This member runs fore and aft in the chassis of a 1.1 kg toy robot that children build by hand; there is one on each side, and 40,000 are needed a year. Measured back from its front end face, a pin enters that face on the centre line, a wheel axle 7.6 mm across turns crosswise through it at 25 mm and presses down with 2.5 N, a pin comes 9.6 mm up from below at 55 mm, and at 90 mm a peg 7.85 mm across and 4.8 mm long enters the rear face, carrying a foot 20 mm further back that pushes up with as much as 3 N. Pins are 7.88 mm across with 8.5 mm collars that sink 0.5 mm into each face, neighbours lie 5 mm from the centre line, and other builds need pin holes every 10 mm, some vertical and some crosswise.

The neighbours set a bar 10 mm square and 90 mm long. I mould it in ABS, because the holes must grip pins to within hundredths. Each end has a socket 8.4 mm deep. Between them seven holes alternate, vertical and crosswise, which puts a crosswise one at 25 mm for the axle and a vertical one at 55 mm for the pin.

Holes are 7.8 mm in the middle, so pins grip and the axle still turns. They widen towards the faces, where a step 8.7 mm wide and 0.6 mm deep takes the collar.

The foot bends the bar most at the 55 mm pin: 3 N × 55 mm = 165 N mm. Two walls of 1.1 mm remain beside that hole, about 8.8 mm high between the steps, so the stress is 165 / 28 = 6 MPa, which is low for ABS. Shallow pockets between the holes keep the section thin, so it cools evenly. The mould parts through the middle of the bar, with 1° of draft each way.

The part in FreeCAD (millimetres):

```python
"""Dual rod 9. The origin is in the middle of the bar, 45 mm behind its front end face; x points back and z up."""

import math
import FreeCAD as App
import Part
from FreeCAD import Vector

PITCH = 10  # hole pitch, and the section of every rod
HALF = PITCH / 2
DRAFT = 1
HOLE_D = 7.8  # straight land of every hole
HOLE_MOUTH = 7.94  # the hole flares to each face
STEP_D, STEP_DEPTH = 8.7, 0.6  # in each mouth, for the collar of a pin
HOLE_LAND = 5.6
FLARE = HALF - HOLE_LAND / 2  # from the face to the land
SOCKET_DEPTH = 8.4  # blind hole in the end of a rod
RIB = 1.1  # wall left beside holes and pockets
POCKET_DEPTH, POCKET_DRAFT = 2.8, 2
CRADLE_DEPTH = 2.2  # pocket between a hole and a cross hole
ORIGIN = Vector(0, 0, 0)
X = Vector(1, 0, 0)
Y = Vector(0, 1, 0)
Z = Vector(0, 0, 1)


def lean(height, draft=DRAFT):
    """How far a drafted wall leans over that height."""
    return height * math.tan(math.radians(draft))


def turned(*points):
    """A solid turned about z from its (radius, z) corners."""
    corners = [Vector(r, 0, z) for r, z in points]
    return Part.Face(Part.makePolygon(corners + corners[:1])).revolve(ORIGIN, Z, 360)


def block(width, depth, root, tip, draft=DRAFT):
    """A pad or pocket of that size at z = root, drafted toward z = tip."""
    outlines = []
    for z, less in ((root, 0), (tip, lean(abs(tip - root), draft))):
        x, y = width / 2 - less, depth / 2 - less
        outlines.append(Part.makePolygon([Vector(-x, -y, z), Vector(x, -y, z), Vector(x, y, z), Vector(-x, y, z), Vector(-x, -y, z)]))
    return Part.makeLoft(outlines, True, True)


MOUTH = [(STEP_D / 2, 0), (STEP_D / 2 - 2 * lean(STEP_DEPTH), STEP_DEPTH), (HOLE_MOUTH / 2, STEP_DEPTH), (HOLE_D / 2, FLARE)]  # radius, depth


def hole():
    """The system's hole through one cell, along z."""
    half = [(0, HALF), *[(r, HALF - depth) for r, depth in MOUTH]]
    return turned(*half, *[(r, -z) for r, z in half[::-1]])


def socket(depth=SOCKET_DEPTH):
    """The same hole, blind: its mouth at z = 0, its floor below."""
    land = HOLE_D / 2
    return turned((0, 0), *[(r, -below) for r, below in MOUTH], (land, -HALF), (land - 2 * lean(depth - HALF), 0.3 - depth), (0, -depth))


def corner_pocket(*points):
    """A three-cornered pocket in the upper face, drafted toward its floor."""
    a, b, c = corners = [Vector(x, y, HALF) for x, y in points]
    sides = [(c - b).Length, (a - c).Length, (b - a).Length]  # each opposite its corner
    centre = (a * sides[0] + b * sides[1] + c * sides[2]) * (1 / sum(sides))
    inradius = (b - a).cross(c - a).Length / sum(sides)
    scale = 1 - lean(POCKET_DEPTH, POCKET_DRAFT) / inradius
    floor = [centre + (corner - centre) * scale - Z * POCKET_DEPTH for corner in corners]
    return Part.makeLoft([Part.makePolygon(corners + corners[:1]), Part.makePolygon(floor + floor[:1])], True, True)


def pockets(neighbour):
    """What lightens both faces of a rod between a through hole at the origin and the next cell along x."""
    edge = HALF - RIB
    if neighbour == "Y":
        cradle = block(5.4, 2 * edge, HALF, HALF - CRADLE_DEPTH, POCKET_DRAFT).translated(Vector(5.7, 0, 0))
        tube = turned((0, HALF), (HALF - 0.05, HALF), (HALF + 0.3, 0), (0, 0))
        cross_tube = Part.makeCylinder(HALF - 0.1, PITCH, Vector(PITCH, -HALF, 0), Y)
        upper = [cradle.cut(tube).cut(cross_tube).removeSplitter()]
    else:
        pocket = corner_pocket((3.3, edge), (HALF, 1.6), (5.4, edge))
        upper = [pocket, pocket.mirror(ORIGIN, Y)]
    return Part.makeCompound(upper + [pocket.mirror(ORIGIN, Z) for pocket in upper])


def row(kinds):
    """Cells along x, centred. Z: a through hole; Y: a cross hole; E: a socket in the end."""
    return {PITCH * (i - (len(kinds) - 1) / 2): kind for i, kind in enumerate(kinds)}


def dual(count, first):
    """Holes and cross holes in turn, and a socket in each end."""
    return "E" + (first * count)[:count - 2] + "E"


cells = row(dual(9, "ZY"))
length = PITCH * len(cells)

# the bar, parted at z = 0
rod = block(length, PITCH, 0, HALF).fuse(block(length, PITCH, 0, -HALF)).removeSplitter()

holes, reliefs = [], []
for x, kind in cells.items():
    if kind == "Z":
        holes.append(hole().translated(Vector(x, 0, 0)))
        for step, angle in ((PITCH, 0), (-PITCH, 180)):
            reliefs.append(pockets(cells[x + step]).rotated(ORIGIN, Z, angle).translated(Vector(x, 0, 0)))
    elif kind == "Y":
        holes.append(hole().rotated(ORIGIN, X, 90).translated(Vector(x, 0, 0)))
    else:
        holes.append(socket().rotated(ORIGIN, Y, math.copysign(90, x)).translated(Vector(math.copysign(length / 2, x), 0, 0)))

result = rod.cut(holes).cut(reliefs).removeSplitter()
Part.show(result)
```
